- Purpose: hold a 30 x 47 x 7 mm lip seal between a servo motor and the grease-filled reducer it drives.
- Datum: the motor's mounting face on an aluminium housing, z toward the reducer.
- The motor's 95 mm pilot fills z = 0 to 3. The same 95 H7 bore runs on to a 102 mm shoulder at z = 24.
- The reducer's back is at z = 28. Its 30 mm input shaft passes through on the axis.
- Bore and reducer seat are cut in one set-up, so nothing fixed may narrow the bore beforehand.
- Grease at low pressure on the reducer side; the joint runs warm.
- 400 a year, fitted from the reducer side.

The seal must run true to the shaft, yet the housing bore has to stay open for machining. A separate turned ring solves both. The seal's 47 mm seat and the 95 mm outside are cut in one chucking, so they share an axis.

The ring is pressed in with 0.08 mm of interference. It is 6061, which expands much like the aluminium housing, so the grip lasts when the joint is warm.

A 100 mm collar, 2 mm thick, stops it on the shoulder and leaves 2 mm to the reducer. The body is 20 mm long and ends 1 mm from the motor's pilot. The seal's seat opens to that side, so the motor keeps the seal from being pushed out. A 35 mm hole gives the shaft 2.5 mm all round.

CAD program (OpenSCAD, mm):

```openscad
// J3 seal carrier.
//
// Here z = 0 is the ring's end at the motor, 4 mm from the motor's mounting face, and z points to the motor: the brief's z is 4 less this one.

$fn = 192;

TIGHT = 0.08;  // a press fit's interference
LEAD = 0.5;  // lead-in chamfers

MOTOR_100_PILOT = 95;
J3_INPUT_D = 30;
SEAL_D = 47;  // lip seal's housing
SEAL_W = 7;
// holds J3's lip seal, so that the motor's pilot is bored through, in line with the reducer's
CARRIER_L = 20;
CARRIER_COLLAR = [100, 2];  // diameter, height

function unit(v) = v / norm(v);

// A closed profile with its outside corners chamfered; it runs anticlockwise.
function broken(points, size = LEAD) = [
    let (n = len(points))
    for (i = [0 : n - 1])
        let (
            b = points[i],
            before = unit(points[(i + n - 1) % n] - b),
            after = unit(points[(i + 1) % n] - b),
            sharp = b[0] > 0 && cross(after, before) > 0.9
        )
        each sharp ? [b + before * size, b + after * size] : [b]
];

// The solid of a profile (radius, z) about z.
module turned(points) {
    rotate_extrude() polygon(points);
}

module carrier() {
    way = (J3_INPUT_D + 5) / 2;
    seal = SEAL_D / 2;
    seat = (MOTOR_100_PILOT + TIGHT) / 2;
    collar = CARRIER_COLLAR[0];
    high = CARRIER_COLLAR[1];

    turned(broken([
        [way, -CARRIER_L - high],
        [collar / 2, -CARRIER_L - high],
        [collar / 2, -CARRIER_L],
        [seat, -CARRIER_L],
        [seat, 0],
        [seal, 0],
        [seal, -SEAL_W - 0.5],
        [way, -SEAL_W - 0.5]
    ]));
}

carrier();
```
